A rigid forearm unit needs a soft lining between its saddle and the wearer's arm.

Datum: the forearm's axis, with Y = 0 at the unit's rear edge and angles from +X over the back of the arm.

- The saddle runs from Y = 2.25 to 70 mm. It has a radius of 33 mm from 90° to 215°, and a flat at 33 mm height from the crown to a lug face at X = 41.5 mm.
- Hook tape 0.5 mm thick and 50 mm wide lies in it, from Y = 7 to 57 mm. The lining must hold to that and peel off by hand.
- A hard strap eye ends at about 220°; the arm mustn't feel it, nor the saddle's front and rear edges.
- A glove's knit cuff, starting at Y = 56 mm, is sewn to the lining.
- Leave the arm a radius of at least 28 mm.
- It shares a forward pull of 45 N with the strap, against sweat and daily wear.

Make 20 a year.

Neoprene 3 mm thick cushions the arm, stands sweat and takes a needle. Its outer face carries loop fabric, which catches on the hook tape and peels off without tools. With the tape's 0.5 mm it leaves the arm a radius of 29.5 mm.

The sheet is cut flat with a knife round a template, about 112 × 80.5 mm, and simply laid round the saddle, so it needs no forming tool. It mustn't be cut by laser: neoprene contains chlorine, and burning it gives off hydrogen chloride, which harms lungs and machine. It runs from X = 41, just short of the lug, round to 222°, which covers the strap eye. Along the arm it stands out 9.75 mm behind the saddle and 3 mm in front, so that skin meets rubber before it meets a hard edge. The cuff overlaps it by 17 mm, enough for a seam.

The two corners at the flat end are rounded to 6 mm, as square ones would lift first.

CAD program (CadQuery, mm):

```python
"""Pad. Neoprene, faced with loop fabric toward the saddle."""

import math
import cadquery as cq

LENGTH = 70.0
SADDLE_R = 33.0
PAD_END = 222.0
TAPE_T = 0.5
PAD_T, PAD_R = 3.0, 6.0
PAD_Y0, PAD_Y1, PAD_END_X = -7.5, LENGTH + 3, 41.0  # it stands out past both ends of the base


def polar(r, angle):
    """The point at that radius and angle about the saddle's axis."""
    a = math.radians(angle)
    return r * math.cos(a), r * math.sin(a)


outer = SADDLE_R - TAPE_T
inner = outer - PAD_T
middle = (90 + PAD_END) / 2

result = (
    cq.Workplane("XZ", origin=(0, PAD_Y1, 0))
    .moveTo(PAD_END_X, outer)
    .lineTo(0, outer)
    .threePointArc(polar(outer, middle), polar(outer, PAD_END))
    .lineTo(*polar(inner, PAD_END))
    .threePointArc(polar(inner, middle), (0, inner))
    .lineTo(PAD_END_X, inner)
    .close()
    .extrude(PAD_Y1 - PAD_Y0)
    .faces(">X")
    .edges("|Z")
    .fillet(PAD_R)
)
```
